In a robot wrist, two facing bevel gears drive a third, which turns the palm's post. Design that third gear. Distances run along the post from the point where all axes meet.

- Mating gears: two, on opposite sides, axes at 90°. Each has 16 teeth, module 1.5, 20° pressure angle, stub addendum 0.85 modules and face width 4.2 mm. The ratio is 1 to 1.
- Post: Ø10, ground, with a Ø3 cross hole at 16.5.
- The gear is laid in sideways through a window 27 mm wide, from 8 to 21. A 1 mm thrust washer, Ø18 outside, and a shim of nominally 0.2 mm lie between gear and window top.
- Peak torque on the post: 6.6 N m either way, shared by both meshes.
- It runs without oil in a dry room.
- Ten a year.

Each mesh carries 3.3 N m at a mean radius of 10.5 mm, or 314 N on small teeth without oil. That calls for hard flanks, so the gear is 16MnCr5, turned, its teeth milled and then case-hardened.

The teeth are Ø25.8 over their tips, which passes the 27 mm window. The flat front face stands at 8.35, just clear of the window's floor.

Case-hardened teeth that are loaded both ways tend to crack at sharp inside corners, so the tooth roots are rounded up from a flat floor 0.8 mm wide. The radius is 0.34 mm at mid-face. It grows from 0.14 mm at the flat front face, and 0.24 mm where the mating tips begin, to 0.45 mm at the outer end of the teeth, where the rounding rises 0.42 mm. That stays below the mating tips, which clear the roots by 0.3 x 1.5 = 0.45 mm at the outer end of the teeth and 0.34 mm at the inner.

Behind the teeth, a Ø16 hub runs to 19.8 and leaves room for shim and washer. Its wall is 3 mm round the Ø10.02 bore, which is ground after hardening. A 0.8 mm fillet joins hub and gear.

A Ø3 hole crosses the hub at 16.5 for a pin through the post. At peak, each side of that pin carries 6.6 / 0.010 = 660 N. A heavy slotted spring pin takes about 3.2 kN a side, and it makes up for small mismatch between the drilled holes.

CAD program (build123d, mm):

```python
"""Post gear."""

from functools import cache
from math import acos, atan2, ceil, cos, hypot, pi, radians, sin, tan
from typing import NamedTuple
from build123d import *

SHIM = 0.2
LEAD = 0.3  # lead-in chamfer
DRILL_POINT = 140


class Bevel(NamedTuple):
    """A straight bevel gear about z with its cone apex at the origin and a tooth gap on +x. Tooth counts"""

    module: float
    teeth: int
    mate: int
    face: float
    backlash: float
    land: float = 0  # width of a gap's flat floor, where the roots are rounded up from it to the flanks

    @property
    def cone(self):
        return atan2(self.teeth, self.mate)

    @property
    def reach(self):
        return self.module * hypot(self.teeth, self.mate) / 2

    @property
    def toe(self):
        return 1 - self.face / self.reach

    def point(self, height, scale=1.0):
        """(r, z) at a height in modules above the pitch cone; scale is 1 at the heel."""
        h = height * self.module
        return scale * (self.reach * sin(self.cone) + h * cos(self.cone)), scale * (self.reach * cos(self.cone) - h * sin(self.cone))

    def on_end(self, z, scale=1.0):
        """Where the teeth's end cone passes z."""
        return (scale * self.reach - z * cos(self.cone)) / sin(self.cone), z

    @property
    def front(self):
        return ceil(self.point(-DEDENDUM, self.toe)[1] * 10 + 0.4) / 10

    @property
    def back(self):
        return ceil(self.point(-DEDENDUM)[1] * 10 + 0.4) / 10

    def rim(self, dished=True):
        """The blank's outline over the teeth, from the front face to the back."""
        return [self.on_end(self.front, self.toe)] * dished + [self.point(ADDENDUM, self.toe), self.point(ADDENDUM), self.on_end(self.back)]

    def flank(self, count=3):
        """(half gap, height in modules) at the heel: the root corner, then the involute from its base circle outward."""
        pitch = self.reach * tan(self.cone)
        base, root, top = pitch * cos(PRESSURE), pitch - DEDENDUM * self.module, pitch + (ADDENDUM + 0.15) * self.module
        start = max(base, root + 0.2 * self.module)
        spots = []
        for r in [root] + [start + (top - start) * k / (count - 1) for k in range(count)]:
            roll = acos(min(base / r, 1))
            half = (pi * self.module + self.backlash) / (4 * pitch) + tan(roll) - roll - tan(PRESSURE) + PRESSURE
            spots.append((r * sin(half), (r * cos(half) - pitch) / self.module))
        return spots


PRESSURE, ADDENDUM, DEDENDUM = radians(20), 0.85, 1.15  # stub teeth, free of undercut
WRIST_GEAR = Bevel(1.5, 16, 16, 4.2, 0.08, land=0.8)  # its roots are round, 0.34 at mid-face
POST_BEARING = (10, 14, 10)  # HK1010: 5.3 kN static, against 1.2 kN from the overhung gear at peak
POST_WASHER = (10.1, 18, 1)
GEAR_WINDOW = (13.5, 8, 21)
POST_D = POST_BEARING[0]
POST_PIN = 16.5
POST_BORE, POST_HUB, POST_HUB_END, HUB_FILLET = POST_D + 0.02, 16, GEAR_WINDOW[2] - POST_WASHER[2] - SHIM, 0.8
CROSS_PIN = 3
DOWN = (Align.CENTER, Align.CENTER, Align.MAX)


def cheek(x):
    """A plane across x that looks outward, with y and z of the piece."""
    return lambda y, z: Location((x, y, z), (0, 90 if x > 0 else -90, 0))


def places(face, points):
    return Locations(*[face(*p) for p in points])


def hole(d, depth, lead=0.0, point=False):
    """A hole from each current location, with a lead-in and the drill's point if asked for."""
    Cylinder(d / 2, depth, align=DOWN, mode=Mode.SUBTRACT)
    if lead:
        Cone(d / 2, d / 2 + lead, lead, align=DOWN, mode=Mode.SUBTRACT)
    if point:
        with Locations((0, 0, -depth)):
            Cone(0, d / 2, d / 2 / tan(radians(DRILL_POINT / 2)), align=DOWN, mode=Mode.SUBTRACT)


def outline(points, plane=Plane.XY, rounded=0.0):
    with BuildSketch(plane) as sketch:
        with BuildLine():
            Polyline(*points, close=True)
        make_face()
        if rounded:
            fillet(sketch.vertices(), rounded)
    return sketch.sketch


def turned(points):
    revolve(outline(points, Plane.XZ), Axis.Z)


def cut_teeth(gear):
    def section(scale):
        def spot(half, height):
            r, z = gear.point(height, scale)
            return Vector(r, half * scale, z)

        a, b = ([spot(s * half, height) for half, height in gear.flank()] for s in (1, -1))
        wire = Wire([Edge.make_line(b[0], a[0]), Edge.make_line(a[0], a[1]), Edge.make_three_point_arc(*a[1:]),
                     Edge.make_line(a[3], b[3]), Edge.make_three_point_arc(*b[:0:-1]), Edge.make_line(b[1], b[0])])
        return wire.fillet_2d(a[0].Y - gear.land / 2, wire.vertices().sort_by(Axis.X)[:2]) if gear.land else wire

    gap = Solid.make_loft([section(0.72 * gear.toe), section(1.03)], ruled=True)
    with PolarLocations(0, gear.teeth):
        add(gap, mode=Mode.SUBTRACT)


WRIST_GEAR_FACE = WRIST_GEAR.rim(False)[0][1]
POST_GEAR_PROFILE = [(POST_BORE / 2, WRIST_GEAR_FACE), *WRIST_GEAR.rim(False), (POST_HUB / 2, WRIST_GEAR.back), (POST_HUB / 2, POST_HUB_END),
                     (POST_BORE / 2 + LEAD, POST_HUB_END), (POST_BORE / 2, POST_HUB_END - LEAD)]


@cache
def make_post_gear():
    with BuildPart() as part:
        turned(POST_GEAR_PROFILE)
        fillet(part.edges().filter_by(GeomType.CIRCLE).filter_by(lambda e: abs(2 * e.radius - POST_HUB) < 0.01).sort_by(Axis.Z)[0], HUB_FILLET)
        cut_teeth(WRIST_GEAR)
        with places(cheek(POST_HUB / 2), [(0, POST_PIN)]):
            hole(CROSS_PIN, POST_HUB)
    return part.part


result = make_post_gear()
```
